Piston rod for the hydraulic cylinder that curls an excavator's bucket.

Datum: the centre of the rod-end pin, with the cylinder closed.
- The neck of the rod's eye has its end face at 50 mm, with an M20 × 1.5 thread 25 mm deep.
- The piston has a socket of 25.1 mm, 8 mm deep, whose floor is at 379 mm; behind it is an M20 × 1.5 thread 24 mm long. An O-ring in the socket seals on the rod.
- The gland's seal and wiper are made for a 25 mm rod.
- Force: 18.8 kN pushing, 11.5 kN pulling.
- Fully extended, the pins are 695 mm apart.
- Grit, water and stone chips on the exposed length.
- 40 a year.

Seals set the diameter, so I check that 25 mm is stiff enough. Taken as a bare rod over the full 695 mm, it buckles at π² × 205,000 × 19,175 / 695² = 80 kN, more than four times the push.

The body is 329 mm long and ends in two square shoulders, one on the neck's face and one on the socket's floor. They carry the push, so the threads only pull. Each end has a 23 mm stud with an M20 × 1.5 thread, a little shorter than its hole, so that the shoulder always seats first. A relief of 17.6 mm behind each thread lets it run out. Pulling stress there is 11,500 / 243 = 47 MPa.

Small chamfers at the shoulders let the rod enter seals and O-ring without cutting them. I start from bar that is already hardened, hard-chromed and ground to 25 mm, because a scratch from grit would soon ruin the seal. Then I turn only the ends, so that no chrome thickens the threads.

CAD program (FreeCAD, mm):

```python
"""Short rod. z = 0 is the shoulder on the socket's floor, 379 mm from the rod-end pin, and z runs toward that pin."""

import FreeCAD as App
import Part
from FreeCAD import Vector

ROD_D = 25
BARREL_FROM = 34
CAP_SPIGOT = 8
PISTON_L = 24
PISTON_HUB = 8
ROD_THREAD = 20
ROD_THREAD_L = (23, 23)
ROD_SOCKET = 8
LONG_NECK = 70
SHORT_NECK = 50
CLOSED = {"long": 676, "middle": 580, "short": 445}  # from pin to pin
PISTON_X = BARREL_FROM + CAP_SPIGOT + PISTON_HUB  # rear face of a piston that is right home
ROD_FROM = PISTON_X + PISTON_L - ROD_SOCKET  # the rod's shoulder then
ROD_L = {"long": CLOSED["long"] - LONG_NECK - ROD_FROM, "middle": CLOSED["middle"] - LONG_NECK - ROD_FROM, "short": CLOSED["short"] - SHORT_NECK - ROD_FROM}
length = ROD_L["short"]

thread, relief = ROD_THREAD / 2, ROD_THREAD / 2 - 1.2

def end(long):
    return [(ROD_D / 2, -2), (ROD_D / 2 - 0.7, 0), (relief, 0), (relief, 3), (thread, 3), (thread, long - 1), (thread - 1, long), (0, long)]

points = [Vector(r, 0, -z) for r, z in end(ROD_THREAD_L[0])[::-1]]
points += [Vector(r, 0, length + z) for r, z in end(ROD_THREAD_L[1])]
profile = Part.Face(Part.makePolygon(points + [points[0]]))
shaft = profile.revolve(Vector(0, 0, 0), Vector(0, 0, 1), 360)

result = shaft
Part.show(result)
```
